- Backs the pressure-sensitive rubber edge round one end of a mobile robot. Two per robot, 800 a year.
- Base plate: 720 x 1052 mm with 123 mm corner radii, its faces 28 and 33 above the floor. The rail is welded to its rim.
- Rubber edge: 36 deep, with a foot 18 high that sticks on from height 25 to 43. It needs an unbroken backing round the end and both corners.
- Robot's width over the edges: 800 at most.
- Beside the drive wheels a separate guard takes over, from 169 mm either side of the axle.
- The edge's lead leaves its back in a 6.5 mm sleeve, 99 mm to one side of the centre line and 37.3 above the floor.
- Load: the edge squeezed against an obstacle at 0.1 m/s at most; the robot then stops within 12 mm, inside the edge's 22 mm of overtravel.

An 18 mm adhesive foot needs a smooth band a little taller than itself, so the rail is 20 mm high. Flat bar of S235 already has that section and only needs bending to the base plate's outline. One length of about 1330 mm makes the whole U, with no joint under the rubber.

The width limit leaves 4 mm a side for the rail, and 3 mm is used: 360 + 3 + 36 = 399 from the centre. The base plate's rim supports the bar all along, so it needs no more thickness.

The rail's ends stop 170 mm from the axle, 1 mm short of the wheel guard. A 7 mm hole passes the lead's sleeve, which serves as its grommet. The hole starts only 0.8 mm above the base plate, so any weld on the plate's upper face stops 10 mm short of it on both sides.

The part in CadQuery (millimetres):

```python
"""Bumper rail. z = 0 is its lower edge, 25 above the floor; the drive axle lies along x, and the rail's end of the robot is toward -y."""

import cadquery as cq

BODY_W, BODY_L, BODY_R = 774, 1082, 150  # the robot's covers at their lower edge
EDGE_Z = 25
EDGE_PROUD = (12, 24)  # the rubber edge beyond the covers, on the flanks and at the ends
EDGE_W, EDGE_L, EDGE_R = BODY_W + 2 * EDGE_PROUD[0], BODY_L + 2 * EDGE_PROUD[1], BODY_R + EDGE_PROUD[0]
EDGE_DEPTH = 36
EDGE_END_Y = 170
RAIL_T, RAIL_H = 3, 20
EDGE_LEAD_X = -99
EDGE_LEAD_Z = 37.3
OUTLET_HOLE = 7


def edge_block(inset, height):
    return (
        cq.Workplane("XY")
        .rect(EDGE_W - 2 * inset, EDGE_L - 2 * inset)
        .extrude(height)
        .edges("|Z")
        .fillet(EDGE_R - inset)
    )


def end_band(outer, inner, height):
    """A band round the front of the body, between two insets from the safety edge's nose."""
    front = (
        cq.Workplane("XZ", origin=(0, -EDGE_END_Y, 0))
        .rect(2 * EDGE_W, 4 * height)
        .extrude(EDGE_L)
    )
    return edge_block(outer, height).cut(edge_block(inner, height)).intersect(front)


outlet = (
    cq.Workplane("XZ", origin=(EDGE_LEAD_X, EDGE_DEPTH - EDGE_L / 2, EDGE_LEAD_Z - EDGE_Z))
    .circle(OUTLET_HOLE / 2)
    .extrude(2 * RAIL_T, both=True)
)

rail = end_band(EDGE_DEPTH, EDGE_DEPTH + RAIL_T, RAIL_H).cut(outlet)

result = rail
```
